Please design the strip that takes up side play beside the vertical slide of a hand shear. The slide's edge is 16 mm wide and runs in a channel 16.04 mm front to back. Between that edge and the frame's wall there is 6.02 mm.

Two M6 set screws come through the wall, 78 mm apart, with their axes 3.1 mm behind the middle of the slide's thickness. The wall runs from 20 mm below the lower screw to 28 mm above the upper one. The screws are the only things that can hold the strip up while the slide rubs past it, 13 mm each way, a hundred times a day.

Cutting at the far side tilts the slide, whose top corner then presses with about 5.5 kN, 14 mm above the upper screw. The ways are oiled by hand. Quantity: 1,000 a year.

It is a plain bar with one good face, so I saw it from bright flat C45, harden it to 45 HRC and grind it. It is 5.6 mm thick, which leaves 0.42 mm for the screws to take up. It is 15 mm wide, to sit freely in the 16.04 mm channel, and 120 mm long, to reach well past both screws.

Each screw tip enters a flat pocket 6.2 mm across and 1 mm deep. The pockets stop the slide from dragging the gib up or down. A groove 0.6 mm deep carries oil down the running face, offset from the pockets so that it doesn't thin the metal in front of their centres.

The top end works hard. With all the load on the slide's corner, 5,500 × 14 / 61 mm³ is about 1,260 MPa at the upper pocket. Soft C45 would bend, and even hardened this needs a load test.

The part in FreeCAD (millimetres):

```python
"""Gib, drawn lying flat: +y is up in the shear and +x is to the rear.

x = 0 is the middle of the slide's thickness and y = 0 the middle of the gib's length.
The back with the pockets is z = 0; the running face is z = -GIB_T.
GIB_SCREW_X and SLIDE_X count from the lower blade's front face, GIB_SCREW_Z, SLIDE_TOP and GUIDE_Z from the frame's underside.
"""

import FreeCAD as App
import Part
from FreeCAD import Vector

BLADE_T = 8
BLADE_GAP = 0.08
BLADE_LET = 0.2
GIB_T = 5.6
GIB_W = 15
GIB_L = 120
GIB_DIMPLE = 1
GIB_DIMPLE_D = 6.2
OIL_X, OIL_R, OIL_DEEP = -3, 1, 0.6  # oil groove down the gib's face
GIB_SCREW_X = 19
GIB_SCREW_Z = (84, 162)
SLIDE_T = 16
SLIDE_TOP = 188
SLIDE_X = BLADE_T + BLADE_GAP - BLADE_LET
GUIDE_L = 121
GUIDE_Z = SLIDE_TOP - 1 - GUIDE_L / 2
GIB_DIMPLES = [(GIB_SCREW_X - SLIDE_X - SLIDE_T / 2, z - GUIDE_Z) for z in GIB_SCREW_Z]

gib = Part.makeBox(GIB_W, GIB_L, GIB_T, Vector(-GIB_W / 2, -GIB_L / 2, -GIB_T))
for x, y in GIB_DIMPLES:
    gib = gib.cut(Part.makeCylinder(GIB_DIMPLE_D / 2, GIB_DIMPLE, Vector(x, y, -GIB_DIMPLE)))
groove = Part.makeCylinder(
    OIL_R, GIB_L, Vector(OIL_X, GIB_L / 2, OIL_DEEP - OIL_R - GIB_T), Vector(0, -1, 0)
)
gib = gib.cut(groove).removeSplitter()

result = gib
Part.show(result)
```
